Turning this screw sets a coolant relief valve between 2 and 6 bar, and no setting may lock the valve shut. Heights in mm are from the brass valve body's lower face: an M16 x 1 thread runs 18 up, a cone at 30° to the axis narrows the hole from 15 to 14 diameter from height 20, a 10 mm spill port is centred at 40, and the closed poppet's spring shoulder is at 46, with a 4.9 mm stem reaching down to 25. The poppet closes a 6 mm seat under a spring of 8 mm outside diameter, 18.3 free length and 3.6 N/mm; an 8 mm thick lock nut runs on the screw below the body, which holds glycol and must not leak; 2,000 a year.

At 6 bar the 28.3 mm² seat needs 17 N, or 4.7 mm of spring compression. The screw may go on to 6.3 mm, which is 8 bar. There a 14.7 mm shoulder seats in the body's cone, and the stem still has 1 mm to lift in its 10 mm deep guide hole. The hole is 5.1 mm wide, 0.1 mm clear of the stem all round.

The 13.9 mm nose carries an 11 x 1.5 mm O-ring in a groove of 11.6 mm root, which squeezes it by 20 %. Over the working range the ring stays in the 14 mm bore, below the spill port.

Length follows from the inner stop: of 48 mm, 14 still stand out, 8 for the lock nut and 6 for two spanner flats, 8 mm across.

Stainless 303 resists glycol and turns well. Nose, shoulder, thread and hole are cut in one chucking, so they run true; the flats are milled. Nothing stops the screw outward, so the system must be drained before removing it.

The model, in build123d:

```python
"""Adjuster. Its nose points up and ends at z = 0, which is 31 above the body's lower face as drawn, set to 4.2 bar."""

from math import radians, tan
from build123d import *

M5 = (5, 0.8)
G_3_8, G_1_4, G_1_8 = (16.662, 1.337), (13.157, 1.337), (9.728, 0.907)  # ISO 228, sealed on the face
RETURN_DROP = 40
CHAMBER_D = 14
ADJUSTER_THREAD = (16, 1)
POPPET_BACK = 6
SPRING_L = 15
ADJUSTER_Z = POPPET_BACK - SPRING_L
ADJUSTER_FLATS = 8
LEAD_IN, LEAD_ANGLE = 20, 30  # depth and slope of the cone that leads the O-ring into the chamber
ADJUSTER_TRAVEL, STOP_R = 3, 7.35  # so far in, the adjuster's shoulder seats in that cone, and the poppet can still lift
Z = Vector(0, 0, 1)
CUT = Mode.SUBTRACT
TAP_DRILLS = {M5: 4.2, G_1_8: 8.8, G_1_4: 11.8, G_3_8: 19 / 32 * IN, ADJUSTER_THREAD: 15}
STOP_APEX = LEAD_IN + TAP_DRILLS[ADJUSTER_THREAD] / 2 / tan(radians(LEAD_ANGLE)) - RETURN_DROP - ADJUSTER_Z - ADJUSTER_TRAVEL
ADJUSTER = [(6.45, 0), (6.95, -1), *[(r, STOP_APEX - r / tan(radians(LEAD_ANGLE))) for r in (6.95, STOP_R)], (STOP_R, -18.4), (8, -19.05), (8, -48)]
ADJUSTER_GROOVE, ADJUSTER_BORE, FLATS_L = (5.8, -3, -5), (5.1, 10), 6


def rod(d, start, end, mode=Mode.ADD):
    """A cylinder between two points, or between two heights on the z axis."""
    a, b = (Z * p if isinstance(p, (int, float)) else Vector(p) for p in (start, end))
    add(Solid.make_cylinder(d / 2, (b - a).length, Plane(a, z_dir=b - a)), mode=mode)


def pad(width, length, z0, z1, r=0, centre=(0, 0), mode=Mode.ADD, plane=Plane.XY):
    with BuildSketch(plane.offset(z0)) as outline:
        with Locations(centre):
            RectangleRounded(width, length, r) if r else Rectangle(width, length)
    extrude(outline.sketch, z1 - z0, mode=mode)


def turned(*outline, mode=Mode.ADD):
    """A solid of revolution about z; the outline is closed along the axis."""
    with BuildSketch(Plane.XZ) as half:
        Polygon((0, outline[0][1]), *outline, (0, outline[-1][1]), align=None)
    revolve(half.sketch, Axis.Z, mode=mode)


root, upper, lower = ADJUSTER_GROOVE
end = ADJUSTER[-1][1]
with BuildPart() as screw:
    turned(*ADJUSTER)
    rod(CHAMBER_D, upper, lower, CUT)
    rod(2 * root, upper, lower)
    rod(ADJUSTER_BORE[0], 0, -ADJUSTER_BORE[1], CUT)  # guides the poppet's stem
    for s in (-1, 1):
        pad(8, 20, end, end + FLATS_L, centre=(s * (ADJUSTER_FLATS / 2 + 4), 0), mode=CUT)

result = screw.part
```
